- Carries one drive wheel of a robotic mower and passes the gearmotor's torque to it.
- Datum: the gearbox's face; z runs outward.
- Gearmotor output: a tang 4.94 thick and 8 wide, from z 2 to 9.5.
- Ball bearings of 12 mm bore: z 2.3 to 10.3, and z 23 to 29. They have to be kept apart.
- A lip seal runs on 12 mm from z 29.5 to 36.5.
- The wheel's steel insert fills z 40 to 57. Its bore is 12.1 mm with two flats 8.3 apart, and it must be clamped endways.
- Outside it come a 2 mm washer and an M8 lock nut 9.2 mm high.
- Torque: 2 N m, peak 4, both ways. Worst side load: 265 N at z 52.
- Water and fertiliser reach all that lies outside the seal.
- Yearly need: 60,000.

Bending is worst at the outer bearing: 265 N x 26 mm on a 12 mm section gives 41 MPa, which 303 stainless bears easily. It also resists the wet and cuts freely, so the axle is turned from bar.

A collar of 15 mm, from z 10.3 to 23, spaces the bearings and takes the wheel's outward pull. The inner end has a slot 5 mm wide and 7.5 deep for the tang. It lies inside the inner bearing's ring, which keeps the two prongs from spreading.

Two flats 8.2 apart are milled from z 40 to 56.5. The shoulders where they start stop the insert, and the flats end 0.5 mm short of its outer face, so that the nut clamps the insert and not the axle. An M8 thread follows behind a relief of 6.2 mm and ends at z 69, just past the nut. Both journals are ground, for the bearings' fit and the seal's lip.

The model, in CadQuery:

```python
"""Axle."""

import cadquery as cq

BEARING = (12, 28, 8)
BEARING_Z = (2.3, 23)
AXLE_FROM, AXLE_TO, COLLAR_D = 2.5, 69, 15
TANG, TANG_L = 5, 8
FLATS, FLATS_FROM, FLATS_TO = 8.2, 40, 56.5
AXLE_THREAD, AXLE_RELIEF = 8, (6.2, 2)

AXLE_COLLAR = (BEARING_Z[0] + BEARING[2], BEARING_Z[1])
AXLE_PROFILE = [  # radius, z
    (BEARING[0] / 2 - 0.5, AXLE_FROM), (BEARING[0] / 2, AXLE_FROM + 0.5), (BEARING[0] / 2, AXLE_COLLAR[0]), (COLLAR_D / 2, AXLE_COLLAR[0]),
    (COLLAR_D / 2, AXLE_COLLAR[1]), (BEARING[0] / 2, AXLE_COLLAR[1]), (BEARING[0] / 2, FLATS_TO - 1.5), (BEARING[0] / 2 - 0.6, FLATS_TO),
    (AXLE_RELIEF[0] / 2, FLATS_TO), (AXLE_RELIEF[0] / 2, FLATS_TO + AXLE_RELIEF[1]), (AXLE_THREAD / 2, FLATS_TO + AXLE_RELIEF[1]), (AXLE_THREAD / 2, AXLE_TO - 1), (AXLE_THREAD / 2 - 1, AXLE_TO)]

axle = (
    cq.Workplane("XZ")
    .polyline([(0, AXLE_FROM), *AXLE_PROFILE, (0, AXLE_TO)])
    .close()
    .revolve(360, (0, 0), (0, 1))
)
flats = (
    cq.Workplane("XY", origin=(0, 0, FLATS_FROM))
    .rarray(FLATS + 6, 1, 2, 1)
    .rect(6, 20)
    .extrude(FLATS_TO - FLATS_FROM)
)
slot = cq.Workplane("XY", origin=(0, 0, AXLE_FROM)).rect(20, TANG).extrude(TANG_L - 0.5)

result = axle.cut(flats).cut(slot)
```
